A dry cabinet's glazed door needs its upright member on the opening side. Datum: the outer front edge, at mid-height.

- Corner blocks 25 mm wide and 21 mm deep, 1,030 mm apart, with an 8 mm radius on the outer front edge. Their pegs are 20.7 x 16.7 mm, 25 mm long, with a 6 mm radius towards that edge.
- Pane 4 mm thick, front face 1.5 mm back, edge 27 mm in, free to grow 2 mm. A 2.4 mm rubber wedge holds it from behind; its 2.6 mm edge bead is squeezed to 2.0 mm.
- Pane support continues airtight round the corners.
- Handle of 9.5 mm rod, ends tapped M4, 18 mm in, 197 and 325 mm up. Its screws have 7 mm heads and sealing washers, and go in from behind.
- On the back: gasket from 1.5 to 8.5 mm in; magnetic strip from 12 to 24.7 mm in, ±180 mm high.
- Pull at the handle 35 N; the gasket tolerates 1 mm of bow.
- 600 a year.

The stile is a long, constant section with a pane groove, so I extrude it in 6063. A closed tube, 25 mm wide and 21 mm deep with 2 mm walls, takes the pegs with glue room. Pulled with 35 N at the handle, it bows 0.7 mm between its ends, which the gasket can follow.

The outer front edge has the blocks' 8 mm radius. From there inward the front is flat, so the handle's rod seats fully at 18 mm.

Each handle screw needs two holes. The front wall has one of 4.5 mm for the M4 thread. The back wall has one of 8 mm, which lets the screw head and washer through to seat inside on the front wall. The back holes stay open: they lie inside the gasket line, and the washers seal the front.

The groove is 6.5 mm wide and 10 mm deep, with a nib that grips the wedge. Its lips are mitred; the tube ends are square.

The model, in FreeCAD:

```python
"""Handle stile."""

import math

import FreeCAD as App
import Part
from FreeCAD import Vector

HEIGHT = 1080
TUBE = 25
WALL = 2
LIP = 10
LIP_T, GROOVE, DIE_R = 1.5, 6.5, 0.5
NIB, NIB_L = 0.5, 1.2  # on the inner lip
LONG = HEIGHT - 2 * TUBE
DOOR_T, DOOR_R = 21, 8
HANDLE_SPAN = 128
HANDLE_IN = 18
HANDLE_UP = 801
HANDLE_CLEAR = 4.5
HANDLE_ACCESS = 8
CASTOR_H = 70
GUSSET_T = 3.42
BOTTOM = CASTOR_H + GUSSET_T
MID_Z = BOTTOM + HEIGHT / 2
HANDLE_Z = BOTTOM + HANDLE_UP
BOTH = (-1, 1)
Y, Z = Vector(0, 1, 0), Vector(0, 0, 1)
HANDLE_HOLES = [((HANDLE_IN, y, HANDLE_Z - MID_Z + s * HANDLE_SPAN / 2), way, d)
                for y, way, d in ((0, Y, HANDLE_CLEAR), (DOOR_T, -Y, HANDLE_ACCESS)) for s in BOTH]
GROOVE_LIPS = [(TUBE + LIP, 0, DIE_R), (TUBE + LIP, LIP_T, DIE_R), (TUBE, LIP_T, 0), (TUBE, LIP_T + GROOVE, 0),
               (TUBE + LIP - NIB_L, LIP_T + GROOVE, 0), (TUBE + LIP - NIB_L, LIP_T + GROOVE - NIB, 0.4),
               (TUBE + LIP, LIP_T + GROOVE - NIB, DIE_R), (TUBE + LIP, 2 * LIP_T + GROOVE, DIE_R), (TUBE, 2 * LIP_T + GROOVE, DIE_R)]


def oblong(depth, inset, edge_r, least_r):
    """A line that runs round inside a tube's outline."""
    return [(inset, inset, max(edge_r - inset, least_r)), (TUBE - inset, inset, least_r),
            (TUBE - inset, depth - inset, least_r), (inset, depth - inset, least_r)]


def tube_section(depth, edge_r, grooves):
    """Outline and void of a bar with one groove, or with a second one square to it."""
    far_side = [(y, x, r) for x, y, r in GROOVE_LIPS[::-1]] if grooves == 2 else [(0, depth, DIE_R)]
    return [(0, 0, edge_r), *GROOVE_LIPS, (TUBE, depth, DIE_R), *far_side], oblong(depth, WALL, edge_r, DIE_R)


DOOR_SECTION = tube_section(DOOR_T, DOOR_R, 1)


def rounded(corners):
    points = [Vector(x, y, 0) for x, y, radius in corners]
    bends = []
    for i, (x, y, radius) in enumerate(corners):
        corner = points[i]
        back = (points[i - 1] - corner).normalize() * radius
        ahead = (points[(i + 1) % len(points)] - corner).normalize() * radius
        middle = corner + (back + ahead) * (1 - math.sqrt(0.5))
        bends.append((corner + back, middle, corner + ahead, radius))
    edges = []
    for i, (start, middle, end, radius) in enumerate(bends):
        edges.append(Part.LineSegment(bends[i - 1][2], start).toShape())
        if radius:
            edges.append(Part.Arc(start, middle, end).toShape())
    return Part.Face(Part.Wire(edges))


section = DOOR_SECTION
length = LONG
holes = HANDLE_HOLES

outline, void = [rounded(corners).translated(Z * (-length / 2)).extrude(Z * length) for corners in section]
piece = outline.cut(void)

for end in BOTH:
    mitre = Part.makePolygon([
        Vector(TUBE - LIP, -1, end * (length / 2 + LIP)),
        Vector(TUBE + 2 * LIP, -1, end * (length / 2 - 2 * LIP)),
        Vector(TUBE + 2 * LIP, -1, end * (length / 2 + LIP)),
        Vector(TUBE - LIP, -1, end * (length / 2 + LIP)),
    ])
    piece = piece.cut(Part.Face(mitre).extrude(Y * (DOOR_T + 2)))

for mouth, way, d in holes:
    piece = piece.cut(Part.makeCylinder(d / 2, 2 * WALL, Vector(*mouth), way))

result = piece
Part.show(result)
```
